- The upright part of a removable rear cover for a geared drive. It comes off toward the rear, +y.
- Datum: carousel axis at x 0, y 0; base floor at height 0. The floor rises 8 between x 140 and 148.
- Inside: a motor plate from x 35 to 177, back to y 131, at heights 68 to 90.
- Outside: bolt washers begin at x 185; the base ends at y 137.
- In front on the right, a fixed wall edge at x 181 to 183 ends at y 37.85. On the left is a drum of 126 radius. Sponge edge trim for 2 mm sheet seals both gaps, each 2 wide.
- A flat top is joined on at height 100.
- M4 floor tabs at height 17: right side at y 72, rear at x 75.
- An air union, 16 across, passes through the rear at x 135, height 15, and stays behind. So does its upright bracket, from x 120 to 150 and 26 high, with its rear face at y 132.5.
- An air filter of 0.2 kg hangs outside on two M4 screws at x 51 and 79, height 93.
- Splash and chips. 200 yearly.

Three sides in one piece leave no corner seams to seal, so I cut the wall from 2 mm DC01 sheet and bend it twice. The edge trim also asks for 2 mm.

The outer faces lie at x 30, x 183 and y 135. That clears the motor plate by 3 on the left, 4 on the right and 2 at the rear, and stays 2 off the washers.

The right limb starts at y 39.85 and leaves the 2 mm seam. The left limb is only about 11 long, because the drum comes so near to the rear there. The lower edge steps up with the floor.

A notch 18 wide, open at the bottom and 24 high, lets the wall draw off over the air union. The union's bracket, 0.5 inside the wall, covers the opening against chips. Two 4.5 holes meet the floor tabs.

For the filter there are two 5.4 holes for press-in M4 nuts, as 2 mm of sheet holds too little thread and the inside can't be reached once the cover is on. With the motor plate's rear edge at y 131, these nuts use up the 2 at the rear: they are 7.9 across and stand 2 in from the wall, so they reach down to height 89 and touch the plate's edge, whose top is at 90. The screws' places are given, so I ask the plate's designer to take its rear edge back by 1, to y 130, and this must be done before the wall is made. That leaves the wall 3 clear and the nuts 1.

The part in CadQuery (millimetres):

```python
"""Drive cover wall. Heights count from the base's underside, so the base floor is at z 20."""

from math import cos, radians, sin, sqrt
import cadquery as cq

CLEAR = {2.5: 2.9, 3: 3.4, 4: 4.5, 5: 5.5, 6: 6.6, 8: 9, 10: 11}
CLINCH_HOLE = 5.4
BASE_RIGHT = 205
BASE_BACK = 137
FLOOR = 20
PAD = 28
STEP_X = 140
CENTRES = 120
DRIVE_ANGLE = 45
DRIVE_Y = CENTRES * sin(radians(DRIVE_ANGLE))
SENSOR_H = 15
MOTOR_W = 90
SHEET = 2
DRUM_R = 126
COVER_TOP = 122
SEAM_GAP = 2
WALL_TOP = COVER_TOP - SHEET
CABINET_RIGHT = 183
CABINET_BACK, CABINET_LEFT = 135, 30
COVER_SCREW_Z = 37
CABINET_SCREWS = [(CABINET_RIGHT, 26, 0), (CABINET_RIGHT, 72, 0), (75, CABINET_BACK, 90)]
SEAM_RIGHT = (CABINET_RIGHT - SHEET / 2, DRIVE_Y - MOTOR_W / 2 - SEAM_GAP)  # where the fixed wall ends; the drive cover begins SEAM_GAP behind it
SEAM_LEFT = (CABINET_LEFT + SHEET / 2, sqrt(DRUM_R ** 2 - (CABINET_LEFT + SHEET / 2) ** 2))
INLET_X = 135
INLET_NOTCH = 18
REGULATOR_X = 65
REGULATOR_Z = 85
BONNET_Z = 17
SHELF_SCREWS = [(-14, 11), (14, 11)]


def cover_wall(first, last):
    """A folded wall that stands on the floor and on its raised part, with the holes for the floor tabs. The screw at y 26 is the fixed wall's, and cuts nothing here."""
    bend = 2 * SHEET  # outside radius, for an inside radius of the sheet thickness
    wall = (
        cq.Workplane("XY", origin=(0, 0, FLOOR))
        .moveTo(CABINET_RIGHT, first)
        .lineTo(CABINET_RIGHT, CABINET_BACK - bend)
        .tangentArcPoint((CABINET_RIGHT - bend, CABINET_BACK), relative=False)
        .lineTo(CABINET_LEFT + bend, CABINET_BACK)
        .tangentArcPoint((CABINET_LEFT, CABINET_BACK - bend), relative=False)
        .lineTo(CABINET_LEFT, last)
        .lineTo(CABINET_LEFT + SHEET, last)
        .lineTo(CABINET_LEFT + SHEET, CABINET_BACK - bend)
        .tangentArcPoint((CABINET_LEFT + bend, CABINET_BACK - SHEET), relative=False)
        .lineTo(CABINET_RIGHT - bend, CABINET_BACK - SHEET)
        .tangentArcPoint((CABINET_RIGHT - SHEET, CABINET_BACK - bend), relative=False)
        .lineTo(CABINET_RIGHT - SHEET, first)
        .close()
        .extrude(WALL_TOP - FLOOR)
    )
    pad = (
        cq.Workplane("XZ")
        .polyline([(STEP_X, FLOOR), (BASE_RIGHT, FLOOR), (BASE_RIGHT, PAD), (STEP_X + PAD - FLOOR, PAD)])
        .close()
        .extrude(BASE_BACK, both=True)
    )
    wall = wall.cut(pad)
    for x, y, a in CABINET_SCREWS:
        way = (cos(radians(a)), sin(radians(a)), 0)
        place = cq.Plane(origin=(x, y, COVER_SCREW_Z), xDir=(0, 0, 1), normal=way)
        wall = wall.cut(cq.Workplane(place).circle(CLEAR[4] / 2).extrude(-SHEET))
    return wall


def air_notch(x, y, height, width):
    """Lets the wall draw off to the rear over the air union."""
    return (
        cq.Workplane("XZ", origin=(x, y, FLOOR))
        .slot2D(2 * height + width, width, 90)
        .extrude(SHEET, both=True)
    )


first, last, back = SEAM_RIGHT[1], SEAM_LEFT[1], CABINET_BACK - SHEET / 2
shelf_holes = (
    cq.Workplane("XZ", origin=(REGULATOR_X, CABINET_BACK, REGULATOR_Z + BONNET_Z))
    .pushPoints(SHELF_SCREWS)
    .circle(CLINCH_HOLE / 2)
    .extrude(SHEET)
)

result = (
    cover_wall(first + SEAM_GAP, last + SEAM_GAP)
    .cut(shelf_holes)
    .cut(air_notch(INLET_X, back, SENSOR_H, INLET_NOTCH))
)
```
